The front shield of a breaker truck stands far higher than the case behind it. Two stays, one on each side, hold it up: 600 a year.

Depths are from the shield's front face, heights from the floor. Each stay lies flat against the outside of the case's side wall, which ends at a height of 890 mm. Three M10 bolts fix it there, at (depth, height) 52, 834; 89, 766; and 52, 702 mm. Another plate on the same wall ends at 684 mm. The wall's front edge is 25 mm deep, and a round notch in it, 18 mm across and centred at 24, 810 mm, makes room for a nut behind the stay.

On the stay's outer face stands an angle post that carries the shield, with M6 screws 24 mm deep at heights of 810, 1,110 and 1,420 mm. The left stay also holds a cable clip by an M5 screw at 75, 930 mm.

The shield is 2 mm steel, 1,040 x 1,010 mm, so about 16.5 kg, and its top is at 1,695 mm. Its edges are folded back to a depth of 24 mm; the lower fold lies at heights of 685 to 687 mm. People push and pull the truck by it.

Hands load the shield forward and backward, so the stay is a flat plate set edge-on to it, where 4 mm of steel is stiff. Laser cutting makes the blank, and since it is flat, one shape serves both sides. The clip's hole is therefore in both. Only the three nuts, welded to the inner face, make a left and a right stay of it, 300 a year of each.

The bending moment falls toward the top, and the outline follows it: 100 mm wide up to 905 mm, tapering to 38 mm at 1,250 mm, and straight from there to 1,435 mm. For every 100 N at the shield's top edge, each stay takes 50 N, and the foot of the narrow part sees 50 x 445 / 963 = 23 MPa.

The three bolts form a triangle, so they hold the plate against tipping. The front edge is 12 mm deep, clear of the shield's face, so only the post meets it. In 4 mm an M6 thread has just four turns, so the post's holes are plain, 6.6 mm, with nuts welded behind. The lower edge at 688 mm leaves 4 mm to the plate beneath, but only 1 mm to the shield's lower fold, so it can't go lower.

The part in FreeCAD (millimetres):

```python
"""Shield stay."""

import FreeCAD as App
import Part
from FreeCAD import Vector

CLEAR = {3: 3.4, 4: 4.5, 5: 5.5, 6: 6.6, 8: 9, 10: 11, 12: 13.5, 14: 16, 16: 17.5}
STAY_BOLTS = [(52, 834), (89, 766), (52, 702)]
POST_MID = 1196
POST_HOLES = (86, 224, 386)
POST_SCREW_Y = 24
POST_SCREWS = [(POST_SCREW_Y, POST_MID + v) for v in (-POST_HOLES[2], -POST_HOLES[0], POST_HOLES[1])]
STAY_T = 4
PARK_AT = (75, 930)


def pad(corners, start, end):
    """Extrudes a polygon between two coordinates; each corner (u, v, r) is rounded."""
    points = [Vector(u, v, start) for u, v, r in corners]
    face = Part.Face(Part.makePolygon(points + points[:1]))
    solid = face.extrude(Vector(0, 0, end - start))
    for u, v, r in corners:
        middle = Vector(u, v, (start + end) / 2)
        edges = [e for e in solid.Edges if e.CenterOfMass.distanceToPoint(middle) < 0.001]
        solid = solid.makeFillet(r, edges)
    return solid


def drill(shape, d, centres, start, end):
    for u, v in centres:
        shape = shape.cut(Part.makeCylinder(d / 2, end - start, Vector(u, v, start)))
    return shape


front, neck, rear, low, top = 12, 50, 112, 688, 1435
p = pad([(front, low, 3), (rear, low, 3), (rear, 905, 20), (neck, 1250, 20), (neck, top, 3), (front, top, 3)], 0, STAY_T)
p = drill(p, CLEAR[10], STAY_BOLTS, 0, STAY_T)
p = drill(p, CLEAR[6], POST_SCREWS, 0, STAY_T)
p = drill(p, CLEAR[5], [PARK_AT], 0, STAY_T)

result = p
Part.show(result)
```
